Lower frame of an air-damped prosthetic knee. It grips the shin tube and carries the linkage. Origin on the tube axis at the lower end face; (x forward, z up), mm.

- Tube: 30 diameter, entering at least 25, clamped and released with a hexagon key.
- Front pivot (24, 29): 12 shaft in two 12 × 16 × 10 needle cups. Side links run outside, inner faces 44.2 apart, with 0.5 washers.
- Rear pivot (−18.5, 124): 10 journals in two 10 × 14 × 10 cups. The link between is 22.4 wide over its washers.
- Air cylinder in the middle: 35 wide, round-backed, foot radius 5.5. It turns about a point 15.5 from the front pivot. Its axis leans back 22.7° from (18.5, 43.5) when straight, and 10.5° from (15.3, 41.8) at full bend.
- At full bend, link blocks reaching to 18.1 from the middle rest on a line through (−5.7, 125), leaning back 9°.
- Proof load: 10.2 kN down in front, up to 8 on one cup; 7.4 up behind.
- Sweat and rain. 800 a year.

The links leave 43 mm of width after washers and play. Two ears, each 10.2 mm thick, hold the rear cups, and a trough of 18 mm radius between the sides clears the cylinder by 0.5 mm each side.

The front boss is tight. The cylinder's foot comes within 10.0 mm of the pivot, so the boss is cut down to 9.7 mm there, which leaves 1.7 mm over the cup. The load bears downward, so a keel makes the wall below 4.5 mm.

The ears' rounded edges fade out down the front wall, which keeps square edges for the stop blocks.

The tube sits 28 mm deep. A clamp ring with 5.5 mm walls surrounds its lowest 13.5 mm, and a 2 mm slit at the back and one M6 screw close it.

I mill it from 7075-T6 and anodise it. The thin walls around the cups need a strong alloy, and 800 pieces do not carry a forging die well.

The model, in CadQuery:

```python
"""Body."""

from math import acos, atan2, cos, degrees, hypot, radians, sin, sqrt
import cadquery as cq


def polar(length, angle, start=(0, 0)):
    """The point that lies so far from start, at this angle from the first axis."""
    return start[0] + length * cos(radians(angle)), start[1] + length * sin(radians(angle))


def bearing_of(start, end):
    return degrees(atan2(end[1] - start[1], end[0] - start[0]))


def span(start, end):
    return hypot(end[0] - start[0], end[1] - start[1])


def meet(point_1, angle_1, point_2, angle_2):
    """Where two lines cross, each given by a point and a direction."""
    run = span(point_1, point_2) * sin(radians(angle_2 - bearing_of(point_1, point_2))) / sin(radians(angle_2 - angle_1))
    return polar(run, angle_1, point_1)


B = (24, 29)  # side links on body
D = (-18.5, 124)  # rear link on body
PRESS = 0.03  # of the bearing cups
LEAD_IN = 0.5
BREAK = 0.3
FRAME = 21.5  # half the body's width
EAR_INSIDE = 11.3
MAIN_BEARING = (12, 16, 10)  # the largest cup that the body's front boss takes
STUB_BEARING = (10, 14, 10)
MAIN_SEAT, STUB_SEAT = (size[1] - PRESS for size in (MAIN_BEARING, STUB_BEARING))  # R6, as drawn cups need in light metal
TUBE_D, TUBE_MOUTH, TUBE_DEPTH, DRAIN_D, DRAIN_TOP = 30, 1, 28, 25, 42  # standard 30 mm shin tube, H8
RING_R, RING_TOP, RING_EDGE = 20.5, 13.5, 1.2
NECK_R, NECK_TOP, NECK_CORNER, NECK_BLEND = 18.5, 28, -5, 0.7
NECK_END, NECK_WEB = 11, 17.8  # under the side links
NECK_FRONT = (NECK_END - 2, 21, 2)
LUG_END, LUG_R, LUG_WIDTH = -25.3, 6.5, 14.5
LUG_SLOPE = 45  # the lugs' round runs out straight, clear of the neck
CLAMP_SCREW, CLAMP_SEAT, CLAMP_COUNTERBORE = (LUG_END + LUG_R, LUG_R), 11, 11
SLIT, SLIT_SAW, SLIT_END = 2, 40, (-31, 19)
BOSS_R = 11
BOSS_BOTTOM, KEEL_R = 16.5, 6  # a keel under the boss backs the bearings where toe load bears
BOSS_FLAT, BOSS_FLAT_ANGLE, CREST_R = 9.7, 107, 3  # the boss is cut down to this radius under the cylinder's foot
CREST_OUT = BOSS_R - CREST_R + 0.05
CREST = polar(CREST_OUT, BOSS_FLAT_ANGLE - degrees(acos((BOSS_FLAT - CREST_R) / CREST_OUT)), B)
EAR, EAR_R, EAR_EDGE = (-20, 122.7), 14.5, 1.5
WALL_LEAN, NOTCH_R, EDGE_FADE = 9, 5.5, 5
WALL_TOP = polar(EAR_R, WALL_LEAN, EAR)
NOTCH_LEVEL = meet(polar(NOTCH_R, WALL_LEAN, WALL_TOP), 90 + WALL_LEAN, B, WALL_LEAN)
NOTCH = polar(sqrt((BOSS_FLAT + NOTCH_R + 0.05) ** 2 - span(B, NOTCH_LEVEL) ** 2), 90 + WALL_LEAN, NOTCH_LEVEL)
SPINE_FOOT = (-19.2, NECK_TOP)
SCOOP_LOW, SCOOP_HIGH, SCOOP_DEPTH = (-19.2, 24.5, 14), (-87.4, 72, 70), 13.5  # the bevels on both sides of the spine
TROUGH, TROUGH_LEAN, TROUGH_R, TROUGH_LENGTH, TROUGH_CORNER = (1.6, 35.4), 10.5, 18, 81, 5
BACK_WALL = 74  # its length along the trough
PIVOT_SCREW = 6
PIVOT_CLEAR = 6.6
SIDES = (-1, 1)


def belt(workplane, *wheels):
    """The outline of a belt laid anticlockwise round wheels (x, y, radius). A negative radius is a hollow, none a sharp corner."""
    wheels = [(*wheel, 0)[:3] for wheel in wheels]
    normals = [bearing_of(a, b) - degrees(acos((a[2] - b[2]) / span(a, b))) for a, b in zip(wheels, wheels[1:] + wheels[:1])]
    outline = workplane.moveTo(*polar(wheels[0][2], normals[-1], wheels[0]))
    for k, wheel in enumerate(wheels):
        radius, after = wheel[2], wheels[(k + 1) % len(wheels)]
        wrap = (normals[k] - normals[k - 1]) % 360 - 360 * (radius < 0)
        if radius:
            outline = outline.threePointArc(*(polar(radius, normals[k - 1] + wrap * part, wheel) for part in (0.5, 1)))
        outline = outline.lineTo(*polar(after[2], normals[k], after))
    return outline.close()


def side_plane(y=FRAME, point=(0, 0)):
    """The plane at y on which side outlines (x, z) are drawn, from point. Its normal points to the wearer's right."""
    return cq.Workplane("XZ", origin=(point[0], y, point[1]))


def mouth(d, start, inward, size=LEAD_IN):
    """The lead-in chamfer of a hole that runs inward from start."""
    return cq.Solid.makeCone(d / 2 + size, d / 2 - size, 2 * size, cq.Vector(*start), cq.Vector(*inward))


def body_outline():
    """The body from the side, above the clamp."""
    keel = B[0], BOSS_BOTTOM + KEEL_R, KEEL_R
    return belt(side_plane(), (*B, BOSS_R), (*CREST, CREST_R), (*B, BOSS_FLAT), (*NOTCH, -NOTCH_R), (*EAR, EAR_R), SPINE_FOOT, (SPINE_FOOT[0], BOSS_BOTTOM), keel)


def ear_rounding():
    """The line of the ears' rounded edge. It fades out down the walls, whose square edges are the flexion stop."""
    fade = polar(-30, 90 + WALL_LEAN + EDGE_FADE, polar(EAR_R, WALL_LEAN + EDGE_FADE, EAR))
    return belt(side_plane(), (50, 0), (50, fade[1]), fade, (*EAR, EAR_R), SPINE_FOOT, (-30, 0))


def neck_window():
    """Where, seen from the side, the body is turned down to its neck."""
    return belt(side_plane(), (-40, RING_TOP), (40, RING_TOP), (40, BOSS_BOTTOM), (NECK_END, BOSS_BOTTOM), NECK_FRONT, (NECK_CORNER, NECK_TOP), (-40, NECK_TOP))


def ring_outline():
    """The clamp from below: a ring drawn out to the lugs."""
    return belt(cq.Workplane("XY"), (0, 0, RING_R), *((LUG_END + 2, side * (3 - LUG_WIDTH), 3) for side in SIDES))


def lug_outline():
    return belt(side_plane(), (*CLAMP_SCREW, LUG_R), (30, 0), (30, 30), polar(20, LUG_SLOPE, polar(LUG_R, 90 + LUG_SLOPE, CLAMP_SCREW)))


def ear_slot():
    """The gap between the ears, in the trough's frame."""
    return (
        cq.Workplane("XY")
        .box(80, 2 * EAR_INSIDE, 50, centered=(True, True, False))
        .edges("|X")
        .fillet(TROUGH_CORNER + 0.5)
        .translate((0, 0, BACK_WALL))
    )


def trough():
    """The room for the cylinder, open to the front, along z from the origin."""
    return (
        belt(cq.Workplane("XY"), (0, 0, TROUGH_R), (40, -TROUGH_R), (40, TROUGH_R))
        .extrude(TROUGH_LENGTH)
        .faces("|Z")
        .edges()
        .filter(lambda edge: edge.Center().x < 39)
        .fillet(TROUGH_CORNER)
        .union(ear_slot())
    )


body = (
    ear_rounding()
    .extrude(2 * FRAME)
    .faces("|Y")
    .edges()
    .fillet(EAR_EDGE)
    .intersect(body_outline().extrude(2 * FRAME))
)
bevel = belt(side_plane(), SCOOP_LOW, SCOOP_HIGH).extrude(SCOOP_DEPTH, taper=45)
body = body.cut(bevel).cut(bevel.mirror("XZ")).cut(neck_window().extrude(2 * FRAME))

neck = (
    cq.Workplane("XZ")
    .moveTo(0, RING_TOP)
    .lineTo(NECK_R + NECK_BLEND, RING_TOP)
    .threePointArc(
        polar(NECK_BLEND, 225, (NECK_R + NECK_BLEND, RING_TOP + NECK_BLEND)),
        (NECK_R, RING_TOP + NECK_BLEND),
    )
    .lineTo(NECK_R, NECK_TOP)
    .lineTo(0, NECK_TOP)
    .close()
    .revolve(360, (0, 0), (0, 1))
)
web = cq.Workplane("XY", origin=(0, 0, BOSS_BOTTOM)).box(
    NECK_END, 2 * NECK_WEB, NECK_TOP - BOSS_BOTTOM, centered=(False, True, False)
)
clamp = (
    ring_outline()
    .extrude(RING_TOP)
    .faces(">Z")
    .edges()
    .fillet(RING_EDGE)
    .intersect(lug_outline().extrude(2 * FRAME))
)
body = body.union(neck).union(web).union(clamp)
body = body.cut(trough().rotate((0, 0, 0), (0, 1, 0), -TROUGH_LEAN).translate((TROUGH[0], 0, TROUGH[1])))

# tube seat, and the way through to the trough
body = (
    body.cut(cq.Workplane("XY").circle(TUBE_D / 2).extrude(TUBE_DEPTH))
    .cut(cq.Workplane("XY").circle(DRAIN_D / 2).extrude(DRAIN_TOP))
    .cut(mouth(TUBE_D, (0, 0, 0), (0, 0, 1), TUBE_MOUTH))
)

# seats of the bearings
for pivot, d, size in ((B, MAIN_SEAT, BREAK), (D, STUB_SEAT, LEAD_IN)):
    body = body.cut(side_plane(FRAME, pivot).circle(d / 2).extrude(2 * FRAME))
    for side in SIDES:
        body = body.cut(mouth(d, (pivot[0], side * FRAME, pivot[1]), (0, -side, 0), size))

# clamp screw and slit
body = (
    body.cut(side_plane(-CLAMP_SEAT, CLAMP_SCREW).circle(CLAMP_COUNTERBORE / 2).extrude(FRAME))
    .cut(side_plane(-CLAMP_SEAT, CLAMP_SCREW).circle(PIVOT_CLEAR / 2).extrude(-CLAMP_SEAT))
    .cut(side_plane(-CLAMP_SEAT, CLAMP_SCREW).circle(PIVOT_SCREW / 2).extrude(-2 * FRAME))
    .cut(side_plane(SLIT / 2, (SLIT_END[0], 0)).slot2D(2 * SLIT_END[1] + SLIT_SAW, SLIT_SAW, 90).extrude(SLIT))
)

result = body
```
